At the centre of a fan's front guard, 111 radial wires of 1.6 mm end at 40 mm radius and need something to be welded to. The datum is the plane of the wires' rear side, which this part touches. It also holds a decorative badge in front: three bosses on a 22 mm radius, 120° apart, come back to the datum, and 2.9 mm tapping screws enter them from behind. The badge hides everything inside 54 mm radius. Behind, the propeller's spinner turns 7.2 mm from the datum, on the axis, with 19 mm radius. Loads are light, from handling the guard while it is cleaned. 100,000 are needed a year.

A flat disc does both jobs and is stamped in one stroke of a compound die. Its 50 mm radius puts 10 mm of each wire over the steel for the resistance weld and keeps the edge hidden behind the badge.

Mild steel DC01, 1 mm thick, welds easily to thin wire and leaves 6.2 mm to the spinner. The three holes are 3.2 mm, clear for the 2.9 mm screws, at 22 mm radius. They lie well inside the wire ends, so the badge's bosses meet flat plate. The centre has a 24 mm hole, with 8.4 mm of steel between it and each screw hole, enough for clean punching. The blank is tumbled to take off its burrs, then powder coated with the guard after welding.

The model, in CadQuery:

```python
"""Front plate. Z = 0 is its rear face, toward the spinner; the datum, where the wires lie, is its front face at Z = 1."""

from math import cos, radians, sin
import cadquery as cq

TAPPING_HOLE = 3.2
FRONT_PLATE_D, FRONT_PLATE_T, FRONT_PLATE_BORE, BADGE_SCREW_R = 100, 1, 24, 22
BADGE_TURN = 39


def polar(r, angle):
    return r * cos(radians(angle)), r * sin(radians(angle))


BADGE_SCREWS = [polar(BADGE_SCREW_R, BADGE_TURN + 120 * k) for k in range(3)]

result = (
    cq.Workplane("XY")
    .circle(FRONT_PLATE_D / 2)
    .circle(FRONT_PLATE_BORE / 2)
    .pushPoints(BADGE_SCREWS)
    .circle(TAPPING_HOLE / 2)
    .extrude(FRONT_PLATE_T)
)
```
